Last in line on a floor cleaning robot is a dry mop that picks up fine dust and remaining damp. This is the cloth that touches the floor.

- It is held from above by a strip of hook tape, 530 × 50 mm, in the middle of a flat holder of 532 × 70 mm.
- It must wipe a path of at least 500 mm, and the holder's hard edges must not touch floor or skirting.
- The mop rests by its own weight, about 23 N, and is dragged at up to 1.2 m/s over tile and joints.
- Cleaners peel it off by hand, wash it and put it back.
- One per robot, 1,200 a year, plus spares.

Hook tape needs a fibrous back and the floor needs a fibrous face, so one layer of microfibre felt does both jobs. No backing or sewn loop is needed.

The pad measures 550 × 80 mm. It stands 9 mm past the holder at each end and 5 mm at front and back, so soft felt meets the skirting before the holder does. It also wipes 50 mm more than asked. At 5 mm thick it can give over tile joints. The 23 N spread over 44,000 mm² is about 0.5 kPa, a light wipe.

A flat shape with one outline is cut from sheet with a steel-rule die. The corners are rounded at 5 mm. How many washes it stands is to be tested.

The part in FreeCAD (millimetres):

```python
"""Mop pad."""

import FreeCAD as App
import Part
from FreeCAD import Vector

MOP = (550, 80, 5)

pad = Part.makeBox(*MOP, Vector(-MOP[0] / 2, -MOP[1] / 2, 0))
upright = [e for e in pad.Edges if e.BoundBox.ZLength > MOP[2] / 2]
pad = pad.makeFillet(5, upright)

result = pad
Part.show(result)
```
